A sensor in each fork tip has a 5 mm lead that must get past the load wheels without being caught. The fork is a hollow box open below. Measure from its heel face, from the inside of its inner wall, and from the underside of its top plate.

When the fork is down, the truck's leg fills most of the box. The wheel housing comes within 15 mm of the wall, and the leg's top within 6 mm of the top plate. From 510 to 710 mm the top plate has a window over the wheels, and its edge is 26 mm from the wall. The lead needs cover from at least 100 to 950 mm. Stones and pallet splinters get in from below. Two per truck, so 400 a year.

There is no room above the leg, so the lead goes into the corner between wall and top plate, where 15 mm is free beside the wheel housing. A steel tube of 10 mm outside diameter leaves 5 mm to the housing and stays under the solid strip beside the window.

The 1.5 mm wall can be welded to the top plate without burning through and shrugs off splinters. Its 7 mm bore lets a 5 mm lead be pulled through.

It is 900 mm long, from 85 to 985 mm, so it covers the whole stretch asked for and still leaves the lead free to bend at either end. Straight S235 tube is sawn to length and deburred at both ends, inside too, so that no edge cuts the lead as it is pulled through. It needs no other work before it is welded in and coated with the fork.

The part in CadQuery (millimetres):

```python
"""Fork conduit. y runs toward the fork tip, and the fork's heel face is at y = 715. The tube's axis is at x = 0, z = 0; in the fork it lies 5 mm from the inner wall and 5 mm under the top plate."""

import cadquery as cq

CONDUIT_D = 10
CONDUIT_WALL = 1.5
CONDUIT_Y = (800, 1700)

# in the corner under the deck; it takes the tip sensor's lead past the load wheels
tube = (
    cq.Workplane("XZ", origin=(0, CONDUIT_Y[1], 0))
    .circle(CONDUIT_D / 2)
    .circle(CONDUIT_D / 2 - CONDUIT_WALL)
    .extrude(CONDUIT_Y[1] - CONDUIT_Y[0])
)

result = tube
```
